Users bolt their grippers to this part, the last one of a 10 kg robot arm. Distances are from the output face of the last reducer, outward.

- Tool side: ISO 9409-1-50-4-M6, front face at +14. That means a 63 h8 spigot, a 31.5 H7 recess, four M6 on a 50 circle and a 6 H7 pin hole on the same circle.
- Reducer output: diameter 46, six M4 threads 8 deep on a 22 circle, pin hole of 4 at radius 13.
- The reducer's case stands still behind: diameter 58 up to −4, screw heads on a 68 circle up to −5.
- A 6 mm gauge must find the joint's zero position at the rim.
- Loads: 34 N m torque, 56 N m bending. Tools are changed often.
- Coolant splashes.
- 400 a year.

The standard fixes the front and the reducer the back, with 14 mm between them. The reducer's screws have to go inside the 31.5 recess. Their heads reach radius 14.5 of 15.75 and sink 6 below the front face. That leaves a web of 4 under them.

Torque puts 34 / (6 × 0.011) = 515 N on each screw. At a friction of 0.15 that needs 3.4 kN of clamping, within reach of M4. A thin web under such heads, and threads that see many tool changes, call for steel: C45, turned from bar and blackened.

The body is 76 across. A rim 2 deep centres it on the 46 output and stays 2 clear of the case. Behind the spigot's 6 mm step, the rim has a notch 6 wide for the zero gauge. The M6 threads are 9 deep; the drill stops about 2 mm short of the back.

CAD program (CadQuery, mm):

```python
"""Tool flange. z = 0 is the wrist centre and +z points outward; the reducer's output face is at z = 91."""

import math
import cadquery as cq

WRIST_LENGTH = 105  # wrist centre to the tool flange
WRIST_DOWEL = (4, 13)  # diameter of the pin that clocks the output, and its distance from the axis
OUTPUT_D, OUTPUT_HEIGHT = 46, 15  # the reducer's output
OUTPUT_SCREWS = (4, 6, 22)  # thread, count, circle
ZERO_GAUGE = 6
ZERO_NOTCH = 5
J6_SEAT = 76
TOOL_D, TOOL_PILOT, TOOL_CIRCLE, TOOL_BORE, TOOL_STEP = 76, 63, 50, 31.5, 6  # ISO 9409-1-50-4-M6
CLEARANCE = {2: 2.4, 3: 3.4, 4: 4.5, 5: 5.5, 6: 6.6, 8: 9, 10: 11}

J6_OUTPUT = J6_SEAT + OUTPUT_HEIGHT
TOOL_WEB = J6_OUTPUT + 4
RIM_BOTTOM = J6_OUTPUT - 2
RIM_TOP = WRIST_LENGTH - TOOL_STEP


def blind_hole(d, depth, drill, deep, point=140):
    """The cutter of a tapped or reamed hole with its mouth at z = 0; the drill goes deeper and leaves its point."""
    tip = deep + drill / 2 / math.tan(math.radians(point / 2))
    return (
        cq.Workplane("XZ")
        .polyline([(0, 0), (d / 2, 0), (d / 2, -depth), (drill / 2, -depth), (drill / 2, -deep), (0, -tip)])
        .close()
        .revolve(360, (0, 0), (0, 1))
        .val()
    )


def make_tool_flange():
    # rim, pilot, bore and the recess for the reducer's output
    flange = (
        cq.Workplane("XY", origin=(0, 0, RIM_BOTTOM))
        .circle(TOOL_D / 2)
        .extrude(RIM_TOP - RIM_BOTTOM)
        .faces(">Z")
        .edges()
        .chamfer(0.5)
        .faces(">Z")
        .workplane()
        .circle(TOOL_PILOT / 2)
        .extrude(TOOL_STEP)
        .faces(">Z")
        .workplane()
        .circle(TOOL_BORE / 2)
        .cutBlind(TOOL_WEB - WRIST_LENGTH)
        .faces("<Z")
        .workplane()
        .circle(OUTPUT_D / 2)
        .cutBlind(RIM_BOTTOM - J6_OUTPUT)
        .edges("<Z or >Z")
        .chamfer(0.5)
    )

    # zero notch
    flange = (
        flange.copyWorkplane(cq.Workplane("XY", origin=(0, 0, RIM_TOP)))
        .center(TOOL_D / 2 + (10 - ZERO_NOTCH) / 2, 0)
        .slot2D(ZERO_NOTCH + 10, ZERO_GAUGE)
        .cutBlind(-5)
    )

    # reducer screws and dowel
    thread, count, circle = OUTPUT_SCREWS
    dowel, dowel_radius = WRIST_DOWEL
    web = cq.Workplane("XY", origin=(0, 0, TOOL_WEB))
    flange = (
        flange.copyWorkplane(web)
        .polarArray(circle / 2, 180 / count, 360, count)
        .hole(CLEARANCE[thread])
        .copyWorkplane(web)
        .pushPoints([(dowel_radius, 0)])
        .hole(dowel)
    )

    # tool screws, ISO 9409-1-50-4-M6
    screw = blind_hole(6, 9, 5, 12)
    screws = (
        cq.Workplane("XY", origin=(0, 0, WRIST_LENGTH))
        .polarArray(TOOL_CIRCLE / 2, 45, 360, 4)
        .eachpoint(lambda loc: screw.moved(loc), True)
    )

    # tool pin
    pin = cq.Workplane(obj=blind_hole(6, 8, 5.8, 8.5)).translate((TOOL_CIRCLE / 2, 0, WRIST_LENGTH))

    return flange.cut(screws).cut(pin)


result = make_tool_flange()
```
